Two thermocouple wires in a braided sleeve, 2.5 mm over all, run beneath the deck of a getter pump and need one firm hold, so that no pull reaches the sensor's seal. The holding point is the lower end of a hexagonal pillar, 4.5 mm across flats, tapped M2.5. An M2.5 × 5 screw with a 4.5 mm head is provided and must keep at least 4 mm in the thread. The sleeve passes beside the pillar, 4 to 5 mm from the screw's axis. Live heater nuts lie 9.3 mm from that axis on two sides and need at least 1 mm of clearance. The braid must not be cut. Ultra-high vacuum and a 450 °C bake rule the choice of materials; 200 are made a year.

A strip folded into a loop, with both ends under the one screw, holds the sleeve and needs no second fastener. At 200 a year I laser-cut it from 0.4 mm 316L sheet and form it over a mandrel, then tumble it so that no burr touches the braid.

The loop's bore is 2.4 mm, 0.1 mm less than the sleeve, so the screw draws it shut with a light grip. Its centre is 4.5 mm from the screw, which leaves about 0.6 mm between loop and pillar. The farthest corner is 6.8 mm from the screw's axis, so the live nuts stay 2.5 mm away.

Two layers take 0.8 mm of the screw's length and leave 4.2 mm in the thread. The strip is 6 mm wide, broader than the screw head, with 1.5 mm of metal on each side of the 2.9 mm hole. The free end's corners are rounded to 1 mm.

The model, in build123d:

```python
"""Wire clip. P-clip: holds the sensor's wires off the live heater nuts, and keeps any pull off the sensor's seal.

The origin is on the screw's axis, in the pillar's lower end; +Z runs up the pillar.
"""

from build123d import *

SCREWS = {2: (0.4, 2.4, 3.8, 4.6, 1.9), 2.5: (0.45, 2.9, 4.7, 5.6, 2.8), 3: (0.5, 3.4, 5.5, 6.4, 3.1)}
POST_M = 2.5
CLIP_BORE, CLIP_T, CLIP_W, CLIP_REACH, CLIP_TAIL, CLIP_CORNER = 2.4, 0.4, 6, 4.5, 4, 1  # its screw draws the loop shut on the sleeve of 2.5

loop = CLIP_BORE / 2 + CLIP_T
with BuildPart() as clip:
    with BuildSketch(Plane.YZ):
        with BuildLine():
            Line((CLIP_TAIL, -2 * CLIP_T), (-CLIP_REACH, -2 * CLIP_T))
            eye = CenterArc((-CLIP_REACH, loop - 2 * CLIP_T), loop, -90, -270)
            FilletPolyline(eye @ 1, (loop - CLIP_REACH, 0), (CLIP_TAIL, 0), radius=CLIP_T)
            Line((CLIP_TAIL, 0), (CLIP_TAIL, -2 * CLIP_T))
        make_face()
        with BuildLine():
            bore = CenterArc(eye.arc_center, CLIP_BORE / 2, -90, -270)
            drop = Line(bore @ 1, (CLIP_BORE / 2 - CLIP_REACH, CLIP_T))
            throat = JernArc(drop @ 1, drop % 1, 2 * CLIP_T, 90)
            Line(throat @ 1, bore @ 0)
        make_face(mode=Mode.SUBTRACT)
    extrude(amount=CLIP_W / 2, both=True)
    fillet(clip.edges().filter_by(Axis.Z).group_by(Axis.Y)[-1], CLIP_CORNER)
    Hole(SCREWS[POST_M][1] / 2)

result = clip.part
```
